A palletizing robot's column, 420 by 500 mm outside with 8 mm walls, needs a foot that joins it to its slewing ring and its drive. Measured from the slew axis, the ring below has a 658 mm bore, a 720 mm outside and 36 M10 threads on a 692 mm circle. The drive coupling is 230 mm across with eight M12 threads on a 200 mm circle and brings up to 2450 N m. Cables rise through a 70 mm bore. At the bottom of its travel, a plate of 20 by 370 mm section dips through, centred 220 mm in front of the axis. Two shock absorbers with M12 studs stand 181 mm in front and 220 mm to each side. Two end stops are screwed on near the rim and must be resettable in 10 degree steps. Twelve a year.

The ring sets the outline, a 720 mm disc, which I laser-cut from 20 mm S235 plate and weld under the column. Welding pulls such a plate out of flat, so the seats are milled afterwards. A 2 mm step round the rim leaves a 657.9 mm spigot that centres the ring, and a 230 mm recess, also 2 mm deep, centres the coupling. The pilots only centre, and the screws hold: eight M12 at about 60 kN, with friction of 0.12 at 100 mm radius, pass 5.8 kN m against 2.45.

The middle bore is 100 mm, wider than the cable bore below, so that no cable meets its edge. A 30 by 380 mm window clears the dipping plate by 5 mm all round. Between the ring's screw holes sit 27 M10 threads at 10 degree steps for the end stops. Four 9 mm holes take the studs that hold the column down under the mill.

The part in build123d (millimetres):

```python
"""Column flange."""

from build123d import *

def circle_of(diameter, count, start=0):
    """Points evenly spaced on a bolt circle."""
    return [polar(diameter / 2, start + 360 * k / count) for k in range(count)]


def four(x, y):
    return [(-x, -y), (x, -y), (x, y), (-x, y)]


CLEAR = {4: 4.5, 5: 5.5, 6: 6.6, 8: 9, 10: 11, 12: 13.5, 16: 17.5, 20: 22}
SEAT_CUT, LEAD_IN = 2, 0.5  # a seat is sunk so far into its plate, and its chamfered wall is the pilot
RING_PLAY = 0.1
DRUM_D = 720
RING_RACE = 658
RING_PCD = 692
RING_OUTER_BOLTS = circle_of(RING_PCD, 36, 5)
DOG_HOLES = [polar(RING_PCD / 2, a) for a in range(-130, 140, 10)]  # between the ring's screws
SLEW_BORE = 70
COUPLING_D = 230
COUPLING_BOLTS = circle_of(200, 8, 22.5)
FLANGE_T = 20
FLANGE_BORE, FLANGE_CLAMPING_HOLES = SLEW_BORE + 30, four(150, 170)
BUFFERS = [(-181, -220), (-181, 220)]
ROOT_X = -230
ROOT_T = 20
APRON_W = 370
Z = Vector(0, 0, 1)
ABOVE, BELOW = (Align.CENTER, Align.CENTER, Align.MIN), (Align.CENTER, Align.CENTER, Align.MAX)
CUT = Mode.SUBTRACT


def on(origin, z=Z, x=None):
    """A place by its origin and the ways of its z and x."""
    return Plane(origin, x_dir=x, z_dir=z).location


def disc(d, z0, z1, mode=Mode.ADD):
    with Locations((0, 0, z0)):
        Cylinder(d / 2, z1 - z0, align=ABOVE, mode=mode)


def round_holes(d, points):
    with Locations(*points):
        Circle(d / 2, mode=CUT)


def window(w, h, r, *points):
    with Locations(*points):
        RectangleRounded(w, h, r, mode=CUT)


def rims(part, d, *heights):
    """The round edges of that diameter at those heights."""
    return [e for e in part.edges().filter_by(GeomType.CIRCLE) if abs(2 * e.radius - d) < 0.01 and any(abs(e.arc_center.Z - z) < 0.01 for z in heights)]


def sunk_seat(d, face):
    """A round seat milled into the face that looks along z of that place."""
    with Locations(face):
        Cylinder(d / 2, SEAT_CUT, align=BELOW, mode=CUT)
        Cone(d / 2, d / 2 + LEAD_IN, LEAD_IN, align=BELOW, mode=CUT)


def sleeve(d, bore, length):
    with BuildPart() as p:
        disc(d, 0, length)
        disc(bore, 0, length, CUT)
    return p.part


with BuildPart() as p:
    with BuildSketch():
        Circle(DRUM_D / 2)
        Circle(FLANGE_BORE / 2, mode=CUT)  # wider than the cable bore below, so that no cable meets its edge
        window(ROOT_T + 10, APRON_W + 10, 5, (ROOT_X + ROOT_T / 2, 0))  # the root plate's apron dips through
        round_holes(CLEAR[10], RING_OUTER_BOLTS)
        round_holes(10, DOG_HOLES)
        round_holes(CLEAR[12], COUPLING_BOLTS)
        round_holes(12, BUFFERS)
        round_holes(CLEAR[8], FLANGE_CLAMPING_HOLES)
    extrude(amount=FLANGE_T)
    add(sleeve(DRUM_D, RING_RACE - RING_PLAY, SEAT_CUT), mode=CUT)  # the outer ring's seat, round its spigot
    chamfer(rims(p, RING_RACE - RING_PLAY, 0), LEAD_IN)
    sunk_seat(COUPLING_D, on((0, 0, 0), -Z))

result = p.part
```
